On the front of a door dispenser, a display needs a clear cover that people can wipe and tap.

Take the centre of the opening as datum, on the rear face of the plastic front panel. The opening is 75 mm wide and 184 mm high with 6 mm corner radii, and the panel is 2.5 mm thick. Seen from outside, the cover should lie level with the panel, with no ledge to gather dirt. It is fitted from behind and must stay put when pressed.

The display module, 79 × 188 mm, is fixed to the back of the cover, and its front may lie up to 2 mm behind the panel's rear face. Other parts leave 6 mm free round the opening.

Expect splashed water, kitchen cleaner and fingertips, at room temperature. We need 100,000 a year.

The user reads through this part, so clarity and a hard surface come first: injection-moulded acrylic.

It has two steps. The front step is 74.5 × 183.5 mm and 2.5 mm thick. It fills the opening with 0.25 mm all round and ends level with the panel's front. Its 6 mm corners match the opening. The gap leaves 0.5 mm over the 184 mm height, where panel and window, both moulded, can each stray by about 0.2 mm, 0.4 mm together. With 0.1 mm all round there would be only 0.2 mm, and some windows would not go in.

Behind it a 1.5 mm thick lip reaches 3 mm past the opening on every side, 81 × 190 mm in all. The lip sets the window's depth against the panel and stays within the 6 mm that is free. It also gives a band for glue, which holds the window when a fingertip presses on it.

The rear is one flat face, 1 mm larger than the display on every side, so the module can be bonded straight onto it, 1.5 mm behind the panel. Only the module's square corners stand out past the lip's rounded ones, by 1.1 mm, and they stay within the free 6 mm. There are no ribs or bosses, which would show through.

The model, in CadQuery:

```python
"""Window, drawn in its place in the whole product: y runs to the rear and z up.

The brief's datum, the centre of the opening on the panel's rear face, is at (-348.5, -94.5, 1230).
"""

import cadquery as cq

WALL = 2.5
BEZEL_Y = -97
WINDOW = (-386, -311, 1138, 1322)


def front(y):
    """Drawn in x and z; heights rise toward the user."""
    return cq.Workplane("XZ", origin=(0, y, 0))


def grow(rect, by):
    return rect[0] - by, rect[1] + by, rect[2] - by, rect[3] + by


def prism(plane, outline, height, r):
    """A rectangle, extruded; r rounds its corners."""
    x0, x1, z0, z1 = outline
    return (
        plane.center((x0 + x1) / 2, (z0 + z1) / 2)
        .rect(x1 - x0, z1 - z0)
        .extrude(height)
        .edges("|Y")
        .fillet(r)
    )


part = prism(front(BEZEL_Y + WALL), grow(WINDOW, -0.25), WALL, r=6)  # the gap takes up what both mouldings stray
part = part.union(prism(front(BEZEL_Y + WALL), grow(WINDOW, 3), -1.5, r=6))  # lip

result = part
```
